The tail rotor of an unmanned helicopter is driven from the main gearbox through the boom. We need the long shaft between the two couplings.

- Datum: the middle of the front coupling. The rear coupling's middle is 1,823 mm aft.
- Both couplings clamp on 16 mm. The front one grips up to 25 mm from its middle, the rear one up to 18 mm.
- Three ball bearings, bore 16 mm, are centred at 473.5, 923.5 and 1,373.5 mm. They are slid on from an end and fixed with retaining compound.
- Speed 3,325 rpm; keep the first whirling speed at least twice as high.
- Torque 6 N m in steady flight, 12 N m at most.
- Damp air inside the boom; no repainting or oiling.
- Keep it light, as it sits behind the centre of gravity. Ten a year.

Whirling decides the section. A tube 16 mm outside with a 1 mm wall has 41% of the stiffness of a solid bar for 23% of its weight, so it whirls at a speed a third higher. It weighs about 0.37 kg/m. Over the longest span, some 470 mm, its first whirling speed is about 11,000 rpm, three times the running speed.

Torque is no problem: 12 N m × 8 mm / 2,660 mm⁴ gives 36 MPa.

The outside is the same from end to end, so all three bearings slide on, and no shoulders are needed. It is centreless ground to 15.98 mm, which leaves the retaining compound 0.02 mm. Stainless 304 needs no coating, which would spoil that fit.

The tube is sawn to 1,819 mm, 2 mm short of each coupling's middle, so it can't touch the shaft on the other side. So thin a wall can be crushed by a clamp; a short plug has to go into each end.

The model, in FreeCAD:

```python
"""Tail drive shaft. z runs aft from its front end, which lies 2 mm aft of the front coupling's middle; SHAFT_FROM and SHAFT_TO are measured from the main rotor's axis."""

import FreeCAD as App
import Part
from FreeCAD import Vector

SHAFT_D = 16
SHAFT_WALL = 1
SHAFT_FROM = 173
SHAFT_TO = 1992
SLIP = 0.02  # the play of a seat that is set with retaining compound

bore = SHAFT_D - 2 * SHAFT_WALL
outside = SHAFT_D - SLIP
length = SHAFT_TO - SHAFT_FROM

sleeve = Part.makeCylinder(outside / 2, length).cut(Part.makeCylinder(bore / 2, length))

result = sleeve
Part.show(result)
```
